- Housing of the hand control on the belt of a walking exoskeleton. The user steers with a thumb joystick and has a stop button beside it.
- Both are M16 panel parts that reach 14.5 mm below the panel's top face, with nuts 24 mm across flats. Caps: joystick 22 mm, stop button 24 mm.
- Datum: middle of the underside, x along the belt.
- It sits on a belt 5 mm thick and 52 mm wide, with a flat end 122 mm long. Four 2.9 mm tapping screws, 16 long, come up through the belt at (±50, ±16).
- A separate floor, 2 mm thick, closes the underside from within and shares those screws.
- A 3.8 mm cord enters at the -x end, 8 mm up, in a grommet for an 8.5 mm hole in a 3 mm wall.
- Held in the hand, knocked on furniture, indoors.
- 200 a year.

Boxes this small pack closely in a sintering bed, so two hundred a year need no mould, and this one is sintered in black PA12. That also allows bosses and side holes without draft or slides.

Outside it is 120 x 48 x 18 mm, with 12 mm corners and a 4 mm radius round the top for the hand. The height follows from the switches: 18 less 14.5 leaves 3.5 mm, so 1.5 mm stays free above the floor. The roof and long walls are 2.5 mm. The end walls are 3 mm, which the cord's grommet needs.

The joystick sits at x = 28 and the stop button at -8. At 36 mm apart their nuts clear each other by 8 mm even corner to corner, and the space toward the cord's end is left for its wires.

Four 9 mm bosses have 2.2 mm holes, 12 mm deep. After belt and floor the screws reach 9 mm into them and can't come through the roof. Alone, each boss would stand only 0.3 mm from the rounded corner of the wall, a slit too narrow to sinter: it would fuse in places and hold loose powder. So a web 8 mm wide joins each boss to its corner, from 2 mm up, clear of the floor, to the roof. The gaps beside it start at 1.6 mm and widen; a 6 mm web would leave only 0.9 mm there.

The model, in build123d:

```python
"""Controller case."""

from build123d import *

SIDE_T = 3
CORD_GROMMET = 8.5
CORD_Z = 8
WALL = 2.5
CONTROLLER, CONTROLLER_SCREWS, JOYSTICK_AT, HAND_STOP_AT = (120, 48, 18), [(x, y) for x in (-50, 50) for y in (-16, 16)], 28, -8
ORIGIN = [(0, 0)]
CUT = Mode.SUBTRACT


def outline(points):
    """A face through corners (x, y) or (x, y, radius)."""
    face = Face(Wire.make_polygon([p[:2] for p in points]))
    for x, y, r in (p for p in points if len(p) > 2):
        face = face.fillet_2d(r, [face.vertices().sort_by_distance((x, y, 0))[0]])
    return face if face.normal_at().Z > 0 else -face


def prism(shape, z0, z1, on=Plane.XY, mode=Mode.ADD):
    """Extrudes a face, or an outline's corners, between two heights over a plane."""
    face = outline(shape) if isinstance(shape, list) else shape
    extrude(on.offset(z0) * face, z1 - z0, dir=on.z_dir, mode=mode)


def rectangle(x0, x1, y0, y1, r=0):
    return [(x, y, r) if r else (x, y) for x, y in ((x0, y0), (x1, y0), (x1, y1), (x0, y1))]


def block(x0, x1, y0, y1, z0, z1, r=0, on=Plane.XY, mode=Mode.ADD):
    prism(rectangle(x0, x1, y0, y1, r), z0, z1, on, mode)


def rods(d, z0, z1, at=ORIGIN, on=Plane.XY):
    return [on * Solid.make_cylinder(d / 2, abs(z1 - z0), Plane((x, y, min(z0, z1)))) for x, y in at]


def boss(d, z0, z1, at=ORIGIN, on=Plane.XY):
    add(rods(d, z0, z1, at, on))


def bore(d, z0, z1, at=ORIGIN, on=Plane.XY):
    add(rods(d, z0, z1, at, on), mode=CUT)


SIDE_VIEW = Plane((0, 0, 0), (0, 1, 0), (1, 0, 0))  # (y, z), along x

with BuildPart() as part:
    l, w, h = CONTROLLER
    block(-l / 2, l / 2, -w / 2, w / 2, 0, h, r=12)
    fillet(part.faces().sort_by(Axis.Z)[-1].edges(), 4)
    block(SIDE_T - l / 2, l / 2 - SIDE_T, WALL - w / 2, w / 2 - WALL, 0, h - WALL, r=12 - WALL, mode=CUT)
    boss(9, 2, h - WALL, CONTROLLER_SCREWS)
    for x, y in CONTROLLER_SCREWS:  # a web from each boss, square into the rounded corner, leaves no slit to sinter
        block(0, 5.5, -4, 4, 2, h - WALL, on=Plane((x, y, 0), (x, 5 * y, 0), (0, 0, 1)))
    bore(2.2, 2, h - 4, CONTROLLER_SCREWS)
    bore(16.4, 0, h, [(JOYSTICK_AT, 0), (HAND_STOP_AT, 0)])
    bore(CORD_GROMMET, -l / 2, SIDE_T - l / 2, [(0, CORD_Z)], SIDE_VIEW)

result = part.part
```
